The moving stem of a vacuum interrupter is a Ø28 mm copper rod with two flats 24 mm apart; it slides 9 mm along its axis through a Ø35.1 mm hole in a 1 mm steel end cap, and this part must centre it there and stop it from turning, because a thin bellows brazed inside the cap would not survive a twist. Measured inward from the cap's outer face, the flats always reach at least 25 mm, the bellows has a Ø37 mm bore, and a collar on the stem stays more than 50 mm away; outside the cap a Ø56 mm space is free. The stem may reach 90 °C, no lubricant is allowed, the life is 10,000 operations, and 1,800 guides are used a year.

An unlubricated slide on soft copper suits a plastic bush, so I use cast PA6. The outside is turned from bar, and a mill then cuts the shaped bore. That bore is Ø28.3 mm with flats 24.3 mm apart, which gives 0.15 mm of play on the round and on the flats. Its corners have a 3.1 mm radius, so a 6 mm cutter can make them. If they only blended the flats into the round, they would leave 0.02 mm of room for the stem's sharp edges, where its flats meet the round, so the edges would scrape the plastic and could bind. Each corner is therefore milled 0.15 mm deeper, toward the stem's edge, with the same cutter; that gives the edges 0.17 mm.

The body reaches 20 mm into the cap, less than the 25 mm that the flats always cover, so they guide along its whole length. At Ø34.8 mm it has 0.3 mm of slack in the hole. Warming by 70 K takes about 0.2 mm of that: 34.8 × 0.00008 × 70. It also clears the bellows by 1.1 mm. A flange Ø44 × 3 mm lies on the outside of the cap, sets the depth and gives the glue its area.

The model, in OpenSCAD:

```openscad
// Stem guide.

$fn = 96;

STEM_D = 28;
STEM_NECK_D = 35;
STEM_GUIDE_L = 20;
STEM_GUIDE_FLANGE = [44, 3];
STEM_FLATS = 24;
STEM_PLAY = 0.15;

flange = STEM_GUIDE_FLANGE[0];
thick = STEM_GUIDE_FLANGE[1];
outside = STEM_NECK_D / 2 - 0.1;
corner = 3.1;
relief = 0.15;  // each corner is milled this much deeper, toward the stem's edge
eps = 0.01;

// The point where a circle meets a flat.
function meeting(r, x) = [x, sqrt(r * r - x * x)];

edge = meeting(STEM_D / 2, STEM_FLATS / 2);
blend = meeting(STEM_D / 2 + STEM_PLAY - corner, STEM_FLATS / 2 + STEM_PLAY - corner);
relieved = blend + relief * (edge - blend) / norm(edge - blend);

// The stem's section with its play: a circle with two flats and rounded corners, which are relieved for the stem's edges.
module stem_section() {
    offset(r = corner)
        intersection() {
            circle(STEM_D / 2 + STEM_PLAY - corner);
            square([STEM_FLATS + 2 * STEM_PLAY - 2 * corner, flange], center = true);
        }
    for (i = [-1, 1], j = [-1, 1])
        translate([i * relieved[0], j * relieved[1]])
            circle(corner);
}

module guide() {
    difference() {
        rotate_extrude()
            polygon([
                [0, -thick],
                [flange / 2, -thick],
                [flange / 2, 0],
                [outside, 0],
                [outside, STEM_GUIDE_L - 1],
                [outside - 1, STEM_GUIDE_L],
                [0, STEM_GUIDE_L]
            ]);
        translate([0, 0, -thick - eps])
            linear_extrude(height = thick + STEM_GUIDE_L + 2 * eps)
                stem_section();
    }
}

guide();
```
